- Seals a water cannon to its feed pipe. The joint is opened whenever the cannon is swapped.
- Lower flange: stainless, 200 mm across, bore 108.3 mm.
- Upper flange: aluminium, 200 mm across, its mouth 90 mm.
- Eight M16 screws on a 160 mm circle, the first at 22.5°.
- Water and foam at up to 12 bar, outdoors in frost and near fires.
- The joint has 2 mm between its faces when tight.
- 100 a year, plus spares.

I make it full-face, 198 mm across, instead of a ring inside the screws. Its holes can then be lined up with those of the lower flange before the heavy cannon comes down, and the rubber outside the screws keeps the aluminium flange from bending over its inner edge.

It is cut from 2.5 mm EPDM sheet, which stands up to water and weather. Tightened to 2 mm it is squeezed by a fifth. The bore is cut to 110 mm, just larger than the pipe's 108.3. Rubber keeps its volume, so at four fifths of its thickness it covers a quarter more area, and the bore closes to roughly 100 mm: a lip of about 4 mm then stands inside the pipe's wall. It does no harm there, as it lies under the face of the upper flange, whose mouth is only 90 mm, and the rising water presses it against that face. Between the bore and the 18 mm screw holes there remains 16 mm of sealing width.

At 12 bar the water pushes the flanges apart with 1.2 × 9,500 mm² = 11.4 kN, or 1.4 kN on each screw.

The part in CadQuery (millimetres):

```python
"""Flange gasket."""

import cadquery as cq

GASKET_SHEET = 2.5
FLANGE_D = 200
FLANGE_PCD = 160


result = (
    cq.Workplane("XY")
    .circle(FLANGE_D / 2 - 1)
    .circle(110 / 2)
    .extrude(GASKET_SHEET / 2, both=True)
    .cut(
        cq.Workplane("XY")
        .polarArray(FLANGE_PCD / 2, 22.5, 360, 8)
        .circle(18 / 2)
        .extrude(GASKET_SHEET, both=True)
    )
)
```
